- Joins the links of the toggle that closes a medium-voltage circuit breaker, and is the axle of the roller on which the closing cam pushes.
- From its middle outward, to each side: half of a roller 12 mm wide, whose Ø12 needle bearing has no inner ring; a main link from 6.2 to 10.2 mm with a Ø12.05 eye; a guide link from 10.3 to 16.3 mm with a Ø12 eye.
- Load: the jackshaft needs at most 327 N m. At a 55 mm lever, with the link 16° off square, that is 327 / 0.055 / cos 16° = 6.2 kN, half from each main link. The guide links add 1.25 kN each.
- The links swing against each other at every operation.
- Two plates, 42 mm apart, swing past its ends.
- Indoors, greased at service. 600 a year.

The needles roll straight on this pin, so its surface decides the steel. It is turned from 16MnCr5, case hardened 0.8 mm deep to 60 HRC, ground and blackened. A soft pin would be dented by the needles.

Bending is mild. Even if the roller pressed at a single point, (3100 × 8.2 + 1250 × 13.3) / 169 gives at most 250 MPa.

One diameter, 11.99 mm, runs through bearing and links, so the pin can be ground centreless. It has 0.01 mm of play in the guide links and 0.06 mm in the main links, which swing on it.

Clips hold it at both ends, because a head would stop it passing through the grinder. Their Ø9 grooves start 16.5 mm from the middle. That leaves 0.2 mm of end play a side and keeps the grooves outside the loaded length. At 39 mm overall, the pin clears each plate by 1.5 mm.

The model, in CadQuery:

```python
"""Knee pin."""

import cadquery as cq

NEEDLE_RUN = 0.01  # comes off a shaft that needles run on
END_PLAY = 0.2
LEVER_X = 10.3
LEVER_T = 6
PIN_D = 12

E_CLIP = {4: (3.2, 7, 0.6), 6: (5, 11, 0.7), 8: (6, 12, 0.7), 12: (9, 18.5, 1.1), 16: (12, 23, 1.3)}  # DIN 6799 by shaft: groove, outside, thickness


def clipped_pin(d, half, run):
    """A pin with an E-clip groove just outside half, to each side of z = 0."""
    groove, _, t = E_CLIP[d]
    r, a = (d - run) / 2, half + END_PLAY
    end = [(r, a), (groove / 2, a), (groove / 2, a + t + 0.05), (r, a + t + 0.05), (r, a + 2.6), (r - 0.4, a + 3), (0, a + 3)]
    return (
        cq.Workplane("XZ")
        .polyline([(u, -v) for u, v in end[::-1]] + end)
        .close()
        .revolve(360, (0, 0, 0), (0, 1, 0))
    )


result = clipped_pin(PIN_D, LEVER_X + LEVER_T, NEEDLE_RUN)
```
